In a robot car's steering, a link's ball is held in front of a flat lever by one M3 screw, and this part fills the space between them. With the lever's face as datum, the ball's centre must stand 6.5 mm out; the ball's own end face, 3.8 mm across, lies 3 mm short of that centre, the lever's rounded end is 10 mm wide, and the link's eye, 8 mm across and 3.2 mm thick, leans up to 15° on the ball. A stalled servo loads the ball sideways with about 100 N, and the shop needs 2,000 a year for indoor use.

The length follows from the ball's place: 6.5 less 3 is 3.5 mm. What remains to choose is the shape.

The side load tips the part about its foot, with 100 N x 6.5 mm = 650 N mm, and only the screw's clamping resists it. So the foot is 6 mm across, which still sits well inside the lever's rounded end. It stays straight for 1.5 mm and then narrows to 4.4 mm at the ball, enough to cover the ball's end face. The taper also gives the eye a little room: it would touch the spacer at a lean of about 28°, against about 23° with a straight 6 mm spacer. But the screw's head, 5.6 mm across on the ball's far end face, stops the eye at about 24°, so the taper gains only about 1°. Either shape clears the 15° that the link needs.

A 3.1 mm bore keeps the part centred on the M3 screw. Brass turns cleanly, and the spacer is turned, drilled and parted from bar.

CAD program (CadQuery, mm):

```python
"""Ball spacer."""

import cadquery as cq

SPACER_L, SPACER_D, SPACER_TIP_D, SPACER_RIM = 3.5, 6, 4.4, 1.5
BALL_SCREW_HOLE = 3.1

spacer = (
    cq.Workplane("XZ")
    .polyline([
        (BALL_SCREW_HOLE / 2, 0),
        (SPACER_D / 2, 0),
        (SPACER_D / 2, SPACER_RIM),
        (SPACER_TIP_D / 2, SPACER_L),
        (BALL_SCREW_HOLE / 2, SPACER_L),
    ])
    .close()
    .revolve(360, (0, 0, 0), (0, 1, 0))
)

result = spacer
```
